Two add-in cards lie side by side above a server board and plug into a midplane behind them. This part carries them and takes the plugging force.

Datum: y = 0 at two M3 threads, in standoffs under the 2.4 mm board, at z = -17 and 18; y toward the rear; heights from the board.

- Card undersides are at 26.6 mm, and the cards are 1.6 mm thick. Their 3.3 mm holes are at (y, z) = (-30.5, ±22) and (4.5, ±32.5). Between the cards is a gap of at least 5.2 mm.
- Connectors, 10 x 22 mm, stand between board and cards at (-12.5, 17.5) and (-43.5, -17.5).
- Force along y: up to 112 N on one card, 170 N on both.
- A latch that holds the cards down turns on a 2 mm pin along z, at y = 12.5 and height 31.2. Its hook needs an edge to catch under at y = -37.5, height 16.6.
- The screws must be reached from above. Must not conduct.
- 60,000 a year.

The bracket is one moulding in PC-ABS V0. A 2 mm deck carries the cards at 26.6 mm. Four pegs, 3 mm thick and 3 mm high, enter their holes. With 112 N on two pegs, the shear is 56 / 7.1 = 8 MPa.

Two legs with feet take the screws. The force acts some 26 mm above the board and tries to tip the bracket, so each leg has two gussets. A middle rib 71 mm long also stands on the board.

The deck has two windows right above the feet. They let a screwdriver in, and let the mould form the feet without slides. One of them also passes a connector; the other connector lies ahead of the deck.

A low rib between the cards carries the latch's hinge lug. Its 2.2 mm hole runs across the mould's opening, so it needs the one slide. At the front a lip hangs 8 mm below the deck and gives the hook its edge.

The part in CadQuery (millimetres):

```python
"""Card bracket. Height runs along x, from the board's top at x = 8.4; the brief's y = 0 is at y = 420.5, and z is the same."""

import cadquery as cq

WALL = 2
DRAFT = 0.6
BOARD_X, BOARD_T, CARD_T = 6, 2.4, 1.6
TOP = BOARD_X + BOARD_T
MEZZ_X = TOP + 25 + CARD_T
DECK_Y = (383, 427, 464)
BRACKET_FEET = [(420.5, -17), (420.5, 18)]
HINGE = (MEZZ_X + 4.6, 433)
DECK_LIP = 8
CARD_PEGS = [(y, s * z) for s in (1, -1) for y, z in ((390, 22), (425, 32.5))]

(y0, y1, y2), under = DECK_Y, MEZZ_X - WALL


def side(x):
    """Workplane in y, z; it looks toward +x."""
    return cq.Workplane("YZ", origin=(x, 0, 0))


def level(z):
    """Workplane in x, y; it looks toward +z."""
    return cq.Workplane("XY", origin=(0, 0, z))


def hanging(u0, u1, v0, v1, depth, draft):
    """A block in y, z that hangs from the deck's underside; draft narrows it on the way."""
    centre = (under, (u0 + u1) / 2, (v0 + v1) / 2)
    plane = cq.Plane(origin=centre, xDir=(0, 1, 0), normal=(-1, 0, 0))
    return cq.Workplane(plane).rect(u1 - u0, v1 - v0).extrude(depth, taper=draft)


# The deck: its outer corners are rounded, its inner ones stay sharp
inner_corners = cq.selectors.BoxSelector((under - 1, y1 - 1, -26), (MEZZ_X + 1, y1 + 10, 37))
bracket = (
    side(under)
    .polyline([(y0, -35), (y1 + 9, -35), (y1 + 9, -25), (y1 + 22, -25), (y1 + 22, -14), (y1 + 9, -14), (y1 + 9, -8),
               (y2, -8), (y2, 43), (y1, 43), (y1, 36), (y0, 36)])
    .close()
    .extrude(WALL)
    .edges(cq.selectors.ParallelDirSelector(cq.Vector(1, 0, 0)) - inner_corners)
    .fillet(1)
)
windows = (
    side(under)
    .moveTo((y0 + 14 + y1 - 2) / 2, -16.5).rect(y1 - y0 - 16, 19)
    .moveTo((y0 + 14 + y1 - 2) / 2, 17.5).rect(y1 - y0 - 16, 24)
    .extrude(WALL)
)
bracket = (
    bracket.cut(windows)
    .union(hanging(y0, y0 + 1.8, -6, 6, DECK_LIP, 0.5))
    .union(hanging(y0, y0 + 4.5, -0.8, 0.8, DECK_LIP, 0.5))
    .union(side(MEZZ_X).pushPoints(CARD_PEGS).circle(3 / 2).extrude(3, taper=2))
    .union(hanging(y0 + 4, y2 - 6, -1, 1, under - TOP, 0.5))
)

for y, z in BRACKET_FEET:  # legs, whose screws are reached through the windows
    leg = (
        level(z - 7)
        .polyline([(under, y1 - 2), (under, y1), (TOP, y1 - 0.3), (TOP, y - 4.6), (TOP + WALL, y - 4.6), (TOP + WALL, y1 - 2.3)])
        .close()
        .extrude(14)
        .intersect(hanging(y0, y2, z - 7, z + 7, under - TOP, DRAFT))
    )
    bracket = bracket.union(leg)
    # gussets, which take the cards' mating force
    webs = (
        side(TOP)
        .pushPoints([(y, z + s * 5.6) for s in (-1, 1)])
        .rect(20, 1.6)
        .extrude(under - TOP, taper=0.5)
    )
    gussets = (
        level(z - 7)
        .polyline([(under, y1 - 1.9), (TOP + 1, y1 - 1.9), (TOP + 1, y - 4.4)])
        .close()
        .extrude(14)
        .intersect(webs)
    )
    bracket = bracket.union(gussets)
bracket = bracket.cut(side(TOP).pushPoints(BRACKET_FEET).circle(3.4 / 2).extrude(WALL))

# The rib between the two cards, with the latch's hinge lug
rib = (
    level(-1.2)
    .polyline([(MEZZ_X, y0 + 6), (MEZZ_X + CARD_T, y0 + 6), (MEZZ_X + CARD_T, HINGE[1] - 3.5), (HINGE[0] + 2.6, HINGE[1] - 2.6),
               (HINGE[0] + 2.6, HINGE[1] + 2.6), (MEZZ_X, HINGE[1] + 3)])
    .close()
    .extrude(2.4)
    .edges("|Z").edges(">X")
    .fillet(2.2)
)
bracket = bracket.union(rib).cut(level(-2).moveTo(*HINGE).circle(2.2 / 2).extrude(4))

result = bracket
```
